This part keeps a robot's battery down and in line, yet stays in place while the battery is drawn out lengthwise. Two are used, so 400 a year.

The battery is a steel box 210 mm wide and 125 mm high, weighing 16 kg. It rests on a plate, and the part stands on that same plate, fixed by an M5 screw 124 mm each side of the battery's midline. Each fixing place is 30 mm wide along the battery. Units stand 139 mm from the midline on one side.

Normal driving hardly loads it. The case that counts is a robot lying on its side, when the two carry the battery's weight, 157 N, at mid-height. One stands 80 mm ahead of the battery's middle and the other 30 mm behind it, so the rear one takes 157 N × 80/110 = 114 N. Indoor use; it gets scraped at each battery change.

A bridge over the battery with a foot on each side does the job in one piece: a hat section, laser-cut and folded four times. It clears the battery by 2 mm at each side and on top, 214 mm wide and 127 mm high inside, so the battery slides without the screws being touched.

With the robot on its side, I let one upright of the rear strap take its whole share as a cantilever: 114 N × 63 mm = 7.2 Nm. A strip 30 mm wide and 3 mm thick has a section modulus of 45 mm³, which gives 160 MPa. Mild steel S235 stands that with a factor of nearly 1.5; at 2 mm the stress would be 359 MPa, above yield.

The feet end 136 mm from the midline, just clear of the units, with 5.5 mm holes at 124 mm where a driver reaches down beside the upright. Powder coating keeps the steel from rusting; where the battery scrapes it through, the bare spot needs touching up.

The model, in CadQuery:

```python
"""Battery strap."""

import cadquery as cq

BATTERY_W = 210
BATTERY_H = 125
STRAP_T = 3
STRAP_W = 30
STRAP_FOOT = 26
STRAP_HOLE_X = BATTERY_W / 2 + 19
STRAP_PLAY = 2
CLEAR = {3: 3.4, 4: 4.5, 5: 5.5, 6: 6.6, 8: 9}


def hat(inside, height, foot, width, t):
    """A hat section across x, its feet on z = 0, its crown's underside at height."""
    half = inside / 2
    return (
        cq.Workplane("XZ")
        .moveTo(0, height + t)
        .lineTo(half - t, height + t)
        .tangentArcPoint((half + t, height - t), relative=False)
        .lineTo(half + t, 2 * t)
        .tangentArcPoint((half + 2 * t, t), relative=False)
        .lineTo(half + t + foot, t)
        .lineTo(half + t + foot, 0)
        .lineTo(half + 2 * t, 0)
        .tangentArcPoint((half, 2 * t), relative=False)
        .lineTo(half, height - t)
        .tangentArcPoint((half - t, height), relative=False)
        .lineTo(0, height)
        .close()
        .extrude(width / 2, both=True)
        .mirror("YZ", union=True)
    )


strap = (
    hat(BATTERY_W + 2 * STRAP_PLAY, BATTERY_H + STRAP_PLAY, STRAP_FOOT, STRAP_W, STRAP_T)
    .copyWorkplane(cq.Workplane("XY", origin=(0, 0, STRAP_T)))
    .pushPoints([(-STRAP_HOLE_X, 0), (STRAP_HOLE_X, 0)])
    .hole(CLEAR[5], STRAP_T)
)

result = strap
```
